Four small support wheels per mobility robot need a common hub, twenty a year. The hub runs on two 17 × 35 × 10 mm ball bearings, on an axle whose shoulder and retaining clip are 32 mm apart. A urethane tyre, 38 mm wide with a bore of 97.5 mm, is pressed on and stays there by its stretch. Two of the wheels roll at walking pace on outdoor paths, when the robot is pushed by hand. The worst load is a fall, which puts 10 kN through the tyre on one wheel.

A plain turned disc serves all four places. I make it from 6061 bar, 32 mm wide to fill the space between shoulder and clip. At 100 mm diameter it stretches the tyre by 2.5 mm, so no glue or rim flange is needed.

The bearing seats are 10 mm deep, one at each end, and 0.02 mm under size for a press fit. A 30 mm bore between them leaves a 2.5 mm shoulder for each outer ring.

Five 22 mm holes on a 65 mm circle save weight. They leave 4 mm of wall round the bearings and a 6.5 mm rim. If 10 kN lands over a hole, the rim acts as a short built-in beam: 10,000 × 22 / 8 = 27.5 Nm on 225 mm³, or about 122 MPa, well under yield. The bearings then carry 5 kN each, which is more than their static rating, so they are changed after such a fall.

CAD program (CadQuery, mm):

```python
"""Support hub."""

import cadquery as cq

LEAD_IN = 0.5
SEAT_FIT = 0.02
CASTOR_HUB = 100
CASTOR_T = 32
CASTOR_HOLES = (5, 65, 22)
CASTOR_BEARING = (17, 35, 10)

BORE = 30
SEAT = CASTOR_BEARING[1] - SEAT_FIT

# Hub with a bearing seat in each end
hub = (
    cq.Workplane("XY")
    .circle(CASTOR_HUB / 2)
    .circle(BORE / 2)
    .extrude(CASTOR_T)
    .faces(">Z")
    .workplane()
    .circle(SEAT / 2)
    .cutBlind(-CASTOR_BEARING[2])
    .faces("<Z")
    .workplane()
    .circle(SEAT / 2)
    .cutBlind(-CASTOR_BEARING[2])
)

# Lead-in on every outer corner
hub = hub.faces("<Z or >Z").edges("%CIRCLE").chamfer(LEAD_IN)
hub = hub.edges("%CIRCLE").edges(cq.selectors.RadiusNthSelector(0)).chamfer(LEAD_IN)

# Holes on the pitch circle
result = (
    hub.faces(">Z")
    .workplane(origin=(0, 0, CASTOR_T))
    .polarArray(CASTOR_HOLES[1] / 2, 90, 360, CASTOR_HOLES[0])
    .hole(CASTOR_HOLES[2])
)
```
